A cable chain lies in a long tray behind a router's moving beam. Three arms carry the tray; 120 are needed a year.

Datum: the beam's upright back face, and the tray's underside.

- The beam has two M6 threads per arm, 30 mm apart along it, 40.4 mm above the tray's underside.
- The tray is 127 mm wide, centred 98 mm from the beam. It is held from above by two M5 screws, 70 mm apart across it, which end in the arm.
- A cable tube runs along the beam from 79 mm up; stay below it.
- The middle arm carries up to 100 N from tray, chain and cables, shaking included.
- The tray must not sag visibly, as the chain rolls in it.

One bend turns a flat strip into the bracket, so the arm is laser cut from S235, drilled and tapped for the tray's two M5 screws, folded and zinc plated. No tool is needed beyond the press brake, a 4.2 mm drill and an M5 tap.

The strip is 60 mm wide and 6.35 thick. At the beam, 100 N at 98 mm gives 9.8 N m, and the section modulus of 403 mm³ holds that at 24 MPa. The tray's middle sinks by about 0.15 mm. The thickness also gives the M5 screws a thread of more than one diameter, so no nuts are needed under the tray.

The level leg reaches 161.5 mm from the beam, level with the tray's outer edge, and supports its whole width. The upright leg ends at 55 mm, 15 above its screws and well below the cable tube. The inner bend radius is 9 mm.

The model, in build123d:

```python
"""Tray arm. On the beam's back; the X chain's tray lies on z = 0."""

from build123d import *

RAIL_25 = (23, 22, 6, 9, 36, 5.5)  # HGR25 with HGW25CA blocks
PLATE_T = 25.4
DRIVE_OUT = RAIL_25[4] + PLATE_T  # from the rack's seat to the drive's mounting face
BEAM_D = 150
BEAM_H = 185
SHELF_TOP = BEAM_H + DRIVE_OUT
CHAIN_H = 38
CHAIN_R = 110
TRAY_WALL = 4.76
TRAY_SCREW_PITCH = 70
ARM_W = 60
ARM_R = 9
X_TRAY_W = 127
X_TRAY_X = 248
X_ARM_T = 6.35
X_ARM_BOLT_H = 62
X_CHAIN_H = SHELF_TOP + CHAIN_H / 2 - 2 * CHAIN_R
X_TRAY_H = X_CHAIN_H - CHAIN_H / 2 - TRAY_WALL
THREADS = {3: (0.5, 2.5, 3.4, 6.5), 4: (0.7, 3.3, 4.5, 8), 5: (0.8, 4.2, 5.5, 10), 6: (1, 5, 6.6, 11), 8: (1.25, 6.8, 9, 15), 10: (1.5, 8.5, 11, 18)}
X = Vector(1, 0, 0)
Z = Vector(0, 0, 1)
BELOW = (Align.CENTER, Align.CENTER, Align.MAX)


def row(count, pitch):
    """Evenly spaced places about 0."""
    return [(k - (count - 1) / 2) * pitch for k in range(count)]


def facing(point, way):
    return Location(Plane(origin=point, z_dir=way))


def drill(points, way, d, depth):
    """Holes into the face that looks along way; a thread that runs through has its major diameter."""
    with Locations(*[facing(point, way) for point in points]):
        Cylinder(d / 2, depth, align=BELOW, mode=Mode.SUBTRACT)


def clear(points, way, m, depth):
    drill(points, way, THREADS[m][2], depth)


def folded(plane, corners, thickness, radius):
    """The section of a bent sheet, from the corners of its middle line and the inner radius."""
    with BuildSketch(plane) as sketch:
        with BuildLine():
            FilletPolyline(*corners, radius=radius + thickness / 2)
        trace(line_width=thickness)
    return sketch.sketch


t, middle, bolts = X_ARM_T, X_TRAY_X - BEAM_D, X_ARM_BOLT_H - X_TRAY_H
with BuildPart() as part:
    extrude(folded(Plane.XZ, [(t / 2, bolts + 15), (t / 2, -t / 2), (middle + X_TRAY_W / 2, -t / 2)], t, ARM_R), ARM_W / 2, both=True)
    clear([(t, y, bolts) for y in row(2, ARM_W / 2)], X, 6, t)
    drill([(middle + x, 0, 0) for x in row(2, TRAY_SCREW_PITCH)], Z, 5, t)

result = part.part
```
